Requirements for the moving finger of a small robot gripper. Datum: jaw axis, x along the finger, y along the axis, gripping side toward −z.
- Servo horns: driven at y 19.2, idler at y −18, both facing outward, 19.95 across, with four M3 threads on a 14 mm circle. The idler slides 0.4 mm inward. The driven horn's centre screw has a button head 5.7 mm across, which stands 1.65 mm proud of the horn.
- The servo's case stays still while the jaw turns from 11.5° past parallel to 114.6° open. Its front corners sweep a radius of 14.8 mm, and it is 32 mm wide along y near the axis. The wall of its cradle, 12.5 mm behind the axis, rises to 10.8 mm above it.
- The fixed finger's tip is 81.6 mm out. Its face lies 28.5 mm below the axis near the tip and steps down to 33.7 mm further in.
- Stall torque 2.9 N·m, or 39 N at 73.6 mm.
- It must pick up thin things such as a pen.
- Light, because it hangs at the end of the arm.
- Indoors, 1000 a year, changed every year.

The jaw is a fork with round ears on both horns, joined by a cross bar, with one finger growing out of it. PLA filament printing avoids tooling that yearly changes would scrap. Printed lying down, its strands run along finger and fork.

The fork's throat is 15.4 mm from the axis, 0.6 clear of the servo's corners. The bar behind it is about 8 mm thick. Past the horns the cheeks thicken inward, to 0.6 mm from the case.

The finger reaches 82 mm, about level with the fixed one, and narrows to about 6 mm for picking up thin things. Its gripping face drops in steps toward the tip, which suits the 11.5° that the jaw turns past parallel to shut.

The driven ear is thin at its screw holes, about 4.3 × 20 mm less the holes. At stall it sees 2.7 N·m × 10 mm / 2000 mm⁴, about 13 MPa. PLA breaks near 50.

The part in CadQuery (millimetres):

```python
"""Moving jaw."""

import math
import cadquery as cq

SERVO_CORE = 14.5
HORN_PCD = 14
HORN_FACE = 19.2
HORN_PLATE = 2.5
IDLER_PLATE = 2.1
IDLER_H = 3.1
FORK_PLAY = 0.4
IDLER_FACE = SERVO_CORE + IDLER_H + FORK_PLAY
M3_POCKET = 4.8
M3_LENGTH = 6
M3_CLOSE, M3_CLEAR = 3.2, 3.4  # on the driven horn, for little backlash; on the idler, so that its screws find their threads
HORN_SEAT, IDLER_SEAT = HORN_FACE - HORN_PLATE + M3_LENGTH, IDLER_FACE - IDLER_PLATE + M3_LENGTH  # heads lie here, so that the tips end flush with the horns
FIT = 0.15  # by which the lead-ins' cuts overrun the ears' faces and edges
SEAT_D = 20.3
SEAT_DEPTH = 0.8
SEAT_RIM = 23
SEAT_RAMP = 0.75  # lead-in round a seat's leading half
WAY_W, WAY_DEPTH = 6.1, 1.9
HEAD_WAY = [(0, WAY_W / 2), (0.6, WAY_W / 2), (WAY_DEPTH, WAY_W / 4)]  # depth, half width
FUNNEL, FUNNEL_DEPTH = [(-12, 5.2), (-7.5, 3)], 1.4  # leads the head of the driven horn's centre screw into its way
THROUGH = 120
JAW_R, JAW_HALF, JAW_IDLER_HALF, JAW_THROAT, JAW_BAR, JAW_TIP, JAW_EDGE = 10.5, 24, 23, 15.4, 23.5, 82, 1.5
JAW_THROAT_PLAN = [(-JAW_HALF, HORN_FACE), (4, HORN_FACE), (13, 16.6), (JAW_THROAT, 16.6, 1),
                   (JAW_THROAT, -16.6, 1), (9, -16.6), (4, -IDLER_FACE), (-JAW_HALF, -IDLER_FACE)]  # behind the horns the fork thickens inward, up to the servo's case
JAW_CREASE = (-1, 9)  # where the ears begin to taper, at the back and on the gripping side
JAW_SIDE = [(-JAW_R, -JAW_R, JAW_R - 0.1), (2, -JAW_R, 20), (10, -10), (JAW_BAR, -10), (JAW_BAR + 3, -8.3), (62, -8.3), (62, -10.3), (72, -10.3), (72, -12.3), (JAW_TIP, -12.3), (JAW_TIP, -8),
            (61, 2.3, 10), (JAW_THROAT, 6.4, 15), (1.6, JAW_R, 8), (-JAW_R, JAW_R, JAW_R - 0.1)]
JAW_PLAN = [(JAW_BAR, 18.6, 3), (JAW_BAR, 10, 4), (62, 7.2, 40), (JAW_TIP, 2.9, 3.4)]


def both(half):
    """A symmetric outline from its half."""
    return [*half, *[(u, -v, *r) for u, v, *r in reversed(half)]]


def outline(corners):
    """A sketch through the corners, rounded where they have a radius."""
    points = [c[:2] for c in corners]
    if sum(a[0] * b[1] - b[0] * a[1] for a, b in zip(points, points[1:] + points[:1])) < 0:
        points.reverse()
    sketch = cq.Sketch().polygon([*points, points[0]])
    for u, v, *radius in corners:
        if radius:
            sketch = sketch.vertices(cq.selectors.NearestToPointSelector((u, v, 0))).fillet(radius[0]).reset()
    return sketch


def face_of(height):
    """The plane at a height on the horns' axis, looking outward, x kept."""
    return cq.Plane(origin=(0, height, 0), xDir=(1, 0, 0), normal=(0, math.copysign(1, height), 0))


HORN_PITCH = HORN_PCD / math.sqrt(2)


def cut_horn_seats(body, rim):
    """A fork's recesses, open toward its end so that it slides over the horns, with their lead-ins and screw holes."""
    for height, heads, hole in zip((HORN_FACE, -IDLER_FACE), (HORN_SEAT, -IDLER_SEAT), (M3_CLOSE, M3_CLEAR)):
        face = face_of(height)
        seat = [(-SEAT_RIM, SEAT_D / 2), (SEAT_D / 2, SEAT_D / 2, SEAT_D / 2 - 0.01)]
        body = body.cut(cq.Workplane(face).placeSketch(outline(both(seat))).extrude(-SEAT_DEPTH))
        ramp = [(rim - SEAT_RAMP - FIT, -FIT), (rim, -FIT), (rim, SEAT_RAMP)]
        body = body.cut(
            cq.Workplane(cq.Plane(origin=face.origin, xDir=face.yDir, normal=face.xDir))
            .polyline(ramp).close()
            .revolve(180, (0, 0, 0), (0, 1, 0))
        )
        body = body.cut(cq.Workplane(face).rarray(HORN_PITCH, HORN_PITCH, 2, 2).circle(hole / 2).extrude(M3_LENGTH))
        body = body.cut(
            cq.Workplane(face_of(heads)).rarray(HORN_PITCH, HORN_PITCH, 2, 2).circle(M3_POCKET / 2).extrude(THROUGH / 6)
        )
    way = cq.Plane(origin=(WAY_W / 2, HORN_FACE, 0), xDir=(0, 1, 0), normal=(1, 0, 0))
    body = body.cut(cq.Workplane(way).polyline(both(HEAD_WAY)).close().extrude(-SEAT_RIM))
    return body.cut(cq.Workplane(face_of(HORN_FACE)).polyline(both(FUNNEL)).close().extrude(FUNNEL_DEPTH))


def plan(crease, z):
    sketch = outline([(-2 * JAW_R, JAW_HALF), (crease, JAW_HALF), *both(JAW_PLAN), (crease, -JAW_IDLER_HALF), (-2 * JAW_R, -JAW_IDLER_HALF)])
    return sketch.moved(cq.Location(cq.Vector(0, 0, z)))


jaw = (
    cq.Workplane("XY")
    .placeSketch(plan(JAW_CREASE[0], JAW_R + 2), plan(JAW_CREASE[1], -JAW_R - 2))
    .loft(ruled=True)
)
jaw = jaw.intersect(cq.Workplane("XZ").placeSketch(outline(JAW_SIDE)).extrude(JAW_HALF + 1, both=True))

# round the back's rim along the bar and the tip
jaw = (
    jaw.faces().filter(lambda f: f.normalAt().z > 0.5 and f.Center().x > JAW_THROAT)
    .edges("(not |Y) or >X").filter(lambda e: e.Center().x > JAW_BAR + 0.1)
    .fillet(JAW_EDGE)
)

jaw = jaw.cut(cq.Workplane("XY").placeSketch(outline(JAW_THROAT_PLAN)).extrude(JAW_HALF, both=True))
jaw = jaw.cut(cq.Workplane("XZ", origin=(0, HORN_FACE, 0)).circle(SEAT_D / 2).extrude(HORN_FACE + IDLER_FACE))
jaw = cut_horn_seats(jaw, rim=JAW_R + FIT)

result = jaw
```
